Each leg of a folding tripod needs a forked top end that hinges on the hub. Positions are from the hinge axis, with the leg hanging straight down.

- Hub lug: 19.6 mm wide, with a nose of 8 mm radius round the hinge. It enters from the mast's side.
- Hinge: M5 screw with a lock nut, outside the fork.
- Leg: steel tube, 20 mm outside, 1 mm wall. Its axis lies 7 mm further from the mast than the hinge, and its top end is 18 mm below the hinge. The fork is to be joined to it for good.
- The leg swings from 6 to 62 degrees off the mast.
- Load on the hinge: up to 360 N, across the screw.
- Outdoor use; 60,000 a year.

Lug and tube are almost equally wide, so a single U of sheet steel fits both. I bend it to an inside radius of 10.05 mm, which hugs the tube and leaves 0.25 mm on each side of the lug.

The material is 1 mm DC01. The screw bears on two sides: 360 / (2 x 5 x 1) = 36 MPa, which is little for mild steel.

The U is open towards the mast, where the lug enters; its closed back ties the two sides together. The lower 12 mm laps the tube and wraps just over half of it, which gives the weld a long edge. The sides rise 7.5 mm above the hinge and reach 7.5 mm towards the mast, with 5.3 mm holes. That leaves 4.8 mm of metal round each hole.

A progressive die blanks, pierces and bends it. It is coated with the leg after welding.

CAD program (CadQuery, mm):

```python
"""Fork. The leg's opened top end is a pressed U, welded on the tube."""

import cadquery as cq

HINGE_HOLE = 5.3
LEG_D = 20
LEG_X = 7
LEG_TOP = -18
FORK_T, FORK_R, FORK_EAR, FORK_LAP, FORK_CORNER = 1, 10.05, 7.5, 12, 2
FORK_SIDE = [(-FORK_EAR, FORK_EAR), (-FORK_EAR, LEG_TOP), (LEG_X - 3, LEG_TOP), (LEG_X - 3, LEG_TOP - FORK_LAP)]

side = (
    cq.Workplane("XZ")
    .polyline(FORK_SIDE + [(30, LEG_TOP - FORK_LAP), (30, FORK_EAR)])
    .close()
    .extrude(LEG_D, both=True)
    .edges("|Y and (not >X)")
    .fillet(FORK_CORNER)
)
hinge = cq.Workplane("XZ").circle(HINGE_HOLE / 2).extrude(LEG_D, both=True)

result = (
    cq.Workplane("XY", origin=(0, 0, LEG_TOP - FORK_LAP))
    .center(LEG_X - 20, 0)
    .slot2D(40 + 2 * (FORK_R + FORK_T), 2 * (FORK_R + FORK_T))
    .slot2D(40 + 2 * FORK_R, 2 * FORK_R)
    .extrude(FORK_EAR - LEG_TOP + FORK_LAP)
    .intersect(side)
    .cut(hinge)
)
```
